- Cross wall in a rack unit: makes the cooling air, about 6.9 l/s, pass through a heat sink and over port cages, and props the cover.
- Datum: x from the left wall, z from the floor, y back from the heat sink's front edge.
- Cover's underside: z 42.13. A power supply closes the space from x 336.5.
- Fins: x 107.4 to 151, z 12.8 to 32.8. Cages: x 33 to 78, further back.
- A circuit board starts at y -5. Its front screws (x 18, 92, 166; y 1) and plugs (x 45, y 7; x 62, y 3) must stay in reach from above.
- One 4 mm data cable and four 1.8 mm leads cross at x 24, z 23, and mustn't chafe.
- Countersunk 3.4 mm holes: floor x 22, 172, 322 at y -17.5; cover x 31, y 10.5 and x 180, y -3.5.
- 1,500 a year.

This is a wall with holes in the right places, so 0.76 mm galvanised steel, turret punched and folded, is enough. It stands 9.7 mm before the fins and fills the height from floor to cover. It ends 0.25 mm from the supply and 2 mm from the left wall.

One window of 46 x 24 mm faces the fins, which measure 43.6 x 20 mm, so the air is aimed between them. A second of the same size feeds the cages. Together they have 2,208 mm². At 6.9 l/s that is 3.1 m/s, a velocity head of about 6 Pa.

The foot folds forward, away from the board. The top flange folds back only 6 mm, and two 12 mm wide tabs carry it on to the cover's screws. A full-width flange that deep would hide the board's screws and plugs. Screws go into tapped collars. The cables pass a 25 mm hole with room for a rubber grommet.

The part in OpenSCAD (millimetres):

```openscad
// Air baffle. Props the cover and leads the air through the heat sink and over the cages.
//
// The origin is the rack unit's, not the brief's datum: x 0 is 212.24 right of the left wall,
// y 0 is 316.5 before the heat sink's front edge, and z 0 is 0.76 below the floor's upper face.

$fn = 96;
eps = 0.01;

THIN = 0.76;
COLLARS = [[3, 0.9], [4, 1]]; // height for each thread
HEIGHT = 43.65;
ROOF = HEIGHT - THIN;
HALF = 213;
INNER = HALF - THIN;
FLANGE = 14;
BAFFLE_GROMMET = [-188, 24];
BAFFLE_GROMMET_D = 25;
BAFFLE_Y = 306;
BAFFLE_TOP = 313;
BAFFLE_END = 124;
BAFFLE_WINDOW = [46, 24];
BAFFLE_WINDOW_Z = 22.5;
BAFFLE_TOP_SCREWS = [[-181, 327], [-32, 313]];
BAFFLE_FLOOR_SCREWS = [for (x = [-190, -40, 110]) [x, BAFFLE_Y - 7]];
BRIDGE_X = -120;
CHIP_AT = [37, -28];
SINK = [62, 50, 3];

back = BAFFLE_Y + THIN;
sink_x = BRIDGE_X + CHIP_AT[0];
start = -INNER + 2;

// Points of a quarter bend about c, from angle a to angle b.
function bend(c, r, a, b, n = $fn / 4) =
    [for (i = [0:n]) let (t = a + (b - a) * i / n) c + r * [cos(t), sin(t)]];

// Extruded collars for tapped holes.
module collar(points, z, height, thread = 3) {
    for (p = points)
        translate([p[0], p[1], z])
            cylinder(d = thread + THIN, h = height);
}

// folded sheet: floor flange, wall and top flange
module sheet() {
    low = [BAFFLE_Y - THIN, 3 * THIN];
    high = [back + THIN, ROOF - 2 * THIN];

    translate([start, 0, 0])
        rotate([90, 0, 90])
            linear_extrude(BAFFLE_END - start)
                polygon(concat(
                    [[BAFFLE_Y - FLANGE, THIN]],
                    bend(low, 2 * THIN, -90, 0),
                    bend(high, THIN, 180, 90),
                    [[BAFFLE_TOP, ROOF - THIN], [BAFFLE_TOP, ROOF]],
                    bend(high, 2 * THIN, 90, 180),
                    bend(low, THIN, 0, -90),
                    [[BAFFLE_Y - FLANGE, 2 * THIN]]
                ));
}

module baffle() {
    difference() {
        union() {
            sheet();

            // narrow tabs leave the board's screws and plugs in reach
            for (p = BAFFLE_TOP_SCREWS)
                translate([p[0] - 6, BAFFLE_TOP - eps, ROOF - THIN])
                    cube([12, p[1] + 6 - BAFFLE_TOP + eps, THIN]);

            // extruded and tapped holes
            height = lookup(3, COLLARS);
            collar(BAFFLE_TOP_SCREWS, ROOF - THIN - height, height + eps);
            collar(BAFFLE_FLOOR_SCREWS, 2 * THIN - eps, height + eps);
        }

        for (p = concat(BAFFLE_TOP_SCREWS, BAFFLE_FLOOR_SCREWS))
            translate([p[0], p[1], 0])
                cylinder(d = 3, h = HEIGHT);

        // windows and grommet hole in the wall
        translate([0, back + eps, 0])
            rotate([90, 0, 0])
                linear_extrude(THIN + 2 * eps) {
                    for (x = [sink_x, sink_x - SINK[0]])
                        translate([x, BAFFLE_WINDOW_Z])
                            square(BAFFLE_WINDOW, center = true);
                    translate(BAFFLE_GROMMET)
                        circle(d = BAFFLE_GROMMET_D);
                }
    }
}

baffle();
```
